If the press screw in a thermal cycler's lid ever sticks, its knob's clutch only slips. Pressing this pin, in the top of the knob, must then lock knob and screw together for up to 0.5 N m. Released, it must let go by itself and stay captive.

Heights are from the screw's top end:

- **Screw:** a slot 3.5 mm wide, 2.5 mm deep and 8 mm long, across a 4 mm bore.
- **Return spring:** in that bore, 3.6 mm outside, pushes the pin up with 1.7 N. At rest its upper end is 0.5 mm up.
- **Knob:** a plastic guide, 8.5 x 3.65 mm at its mouth, runs from 0.3 to 9.5 mm up and narrows to 8.3 x 3.5 mm. Above it is a 2.5 mm thick top with a 3.2 mm hole.

It is pressed by a fingertip, rarely, and swabbed with 70% ethanol. One per cycler, 3,000 cyclers a year.

The pin needs a flat end that can carry torque and a round stem for the finger. It is turned from stainless 303 with an 8 mm head, which is then milled to a blade 3.2 mm thick. The stem is 3 mm.

At rest the blade stands 0.5 mm clear of the screw, so the clutch works freely. Pressed by 3 mm, it enters the slot to its full depth of 2.5 mm. Its edges then carry about 500 N mm / 7.3 mm = 68 N each.

The blade is 9 mm tall, so that 6.2 mm of it is still in the knob's plastic guide when it is pressed. It has 0.3 mm of play in the slot and drops in once the knob has been turned into line.

The blade cannot pass the 3.2 mm hole, which keeps the pin captive against its spring. The stem stands 6 mm above the knob, and 3 mm when pressed. Its top edge is chamfered.

The part in FreeCAD (millimetres):

```python
"""Override pin, stem up. z = 0 is the top of the blade, which at rest is 9.5 mm above the screw's top end."""

import FreeCAD as App
import Part
from FreeCAD import Vector

WALL = 2.5
STEM_D, STEM_H = 3, 6
BLADE = (8, 3.2)
BLADE_H = 9
SCREW_D = 10


def turned(*profile):
    """A round piece from its (radius, z) corners."""
    points = [Vector(0, r, z) for r, z in profile]
    face = Part.Face(Part.makePolygon(points + points[:1]))
    return face.revolve(Vector(0, 0, 0), Vector(0, 0, 1), 360)


STEM = [(0, -BLADE_H), (BLADE[0] / 2, -BLADE_H), (BLADE[0] / 2, 0), (STEM_D / 2, 0), (STEM_D / 2, WALL + STEM_H - 0.4), (STEM_D / 2 - 0.4, WALL + STEM_H), (0, WALL + STEM_H)]

slab = Part.makeBox(SCREW_D, BLADE[1], 4 * BLADE_H, Vector(-SCREW_D / 2, -BLADE[1] / 2, -2 * BLADE_H))
pin = turned(*STEM).common(slab).removeSplitter()

result = pin
Part.show(result)
```
